- The plate by which a vacuum panel lifter hangs from its crane shackle.
- It is fixed for good in the top of a 120 × 60 × 4 mm tube mast. A slot 12.4 mm wide and 126 mm deep, plus its round end, runs through both broad faces, which are 60 mm apart.
- Datum: the middle of the mast's top edge.
- The shackle bolt is 19 mm, in a jaw 27 mm wide. Its axis lies 42 mm above the datum and 30 mm toward the handle, nearer the lifter's centre of gravity.
- The inside of the shackle's bow is 70 mm above the bolt, and the crane hook has to pass there.
- It carries 3.6 kN, with the mast leaning up to 26° in the plate's own plane.
- Wet building sites, 200 plates a year.

A flat plate fits the slot and the jaw, so this is one laser-cut piece of 12 mm S355. It is zinc plated with the mast.

The tongue is 78 mm wide, so it stands 9 mm proud of each broad face and gives four long corners to weld. It goes 126 mm deep, which spreads the bending from the offset bolt and the leaning mast. Above the mast the plate widens to 103 mm, so there is metal all round the offset hole.

The hole is 20.5 mm for the 19 mm bolt. Bearing pressure is 3,600 / (19 × 12) = 16 MPa, and nearly 24 mm of plate remains above the hole. The top edge stops 34 mm above the bolt, which leaves 36 mm under the bow for the hook.

A 44 × 90 mm window takes out plate that would lie idle inside the tube and saves about 0.36 kg. It leaves 17 mm webs beside the welds.

CAD program (CadQuery, mm):

```python
"""Eye plate. y points up the mast and -x toward the handle; the plate lies from z = 0 to 12, so the datum is at (0, 0, 6)."""

import cadquery as cq

EYE_T = 12
EYE_DEPTH = 126
EYE_PLATE = ((-39, -EYE_DEPTH, 6), (39, -EYE_DEPTH, 6), (39, -20, 30), (47, 8, 30), (47, 76, 35), (-56, 76, 30), (-56, 8, 30), (-39, -20, 30))
EYE_AT, EYE_HOLE, EYE_WINDOW = (-30, 42), 20.5, (44, 90, 12, -51)  # window: width, height, radius, centre

plate = cq.Workplane("XY").polyline([corner[:2] for corner in EYE_PLATE]).close().extrude(EYE_T)
for x, y, radius in EYE_PLATE:
    plate = plate.edges("|Z").edges(cq.selectors.NearestToPointSelector((x, y, EYE_T / 2))).fillet(radius)

plate = plate.faces(">Z").workplane(origin=(0, 0, 0)).pushPoints([EYE_AT]).hole(EYE_HOLE)

width, height, radius, centre = EYE_WINDOW
window = cq.Workplane("XY").center(0, centre).rect(width, height).extrude(EYE_T).edges("|Z").fillet(radius)

result = plate.cut(window)
```
